A user locks the tilt of a microphone mount by hand with this screw. It also serves as the pivot pin. All distances are from the mid-plane of the tongue that it clamps.

1. The tongue is 6 mm thick with a 6.2 mm hole, and turns on the screw when loose.
2. On the far side, a zinc cheek has M6 x 1 thread from 4.5 to 8.1 mm. Its outer face is at 9.2 mm, and the screw must not stick out. A hard fibre washer, 1.5 mm thick with a 6.2 mm hole, fills the gap between tongue and cheek.
3. On the near side, a disc spring (bore 6.2, outside 12.5 mm) lies on the tongue. Pressed flat, its outer face is at 3.7 mm. The screw presses on it through a hole 11.1 mm across in the other cheek.
4. A plastic grip will be moulded on the outer end and passes 1 N m to the screw.
5. Clamping force 800 N; indoor use; dark finish.

We need 50,000 a year.

The screw has to push on the spring, guide the tongue and pull on the far cheek, so it is a stepped pin. Cold heading makes the steps without chips, which pays at 50,000 a year. The steel is C10C, blackened, with thread and knurl rolled. At 800 N the M6 section of 20 mm² sees 40 MPa, so plain low-carbon steel will do.

The shoulder is 10 mm across and 3 mm thick. It passes the 11.1 mm hole and, inside its rounded edge, bears on the spring over 1.5 mm all round the bore. Below it, 6.5 mm of plain shank, 5.9 mm across, carries all but the last 0.2 mm of the tongue, with 0.3 mm of play. The thread follows, and the tip ends 12.8 mm from the shoulder, 0.1 mm short of the round cheek's outermost line.

On the other side a 5.9 mm stub, 20 mm long, is knurled to key the plastic.

CAD program (CadQuery, mm):

```python
"""Tilt screw. Z = 0 is the shoulder's face on the spring, 3.7 mm from the tongue's mid-plane; the thread points to -Z."""

import cadquery as cq

EDGE = 0.4
SCREW_D = 6
SCREW_L = 12.8
SHANK_D = 5.9
SHANK_L = 6.5
SHOULDER_T = 3
STUB_L = 20
HUB_D = 10

shoulder = cq.Workplane("XY").circle(HUB_D / 2).extrude(SHOULDER_T).faces("<Z").edges().fillet(EDGE)

shank = (
    cq.Workplane("XY", origin=(0, 0, -SHANK_L))
    .circle(SHANK_D / 2)
    .extrude(SHANK_L + SHOULDER_T + STUB_L)  # knurled above the shoulder, where the plastic grip is moulded on
)
thread = cq.Workplane("XY", origin=(0, 0, -SHANK_L)).circle(SCREW_D / 2).extrude(-(SCREW_L - SHANK_L))

screw = shoulder.union(shank).union(thread).faces("<Z").edges().chamfer(EDGE)

result = screw
```
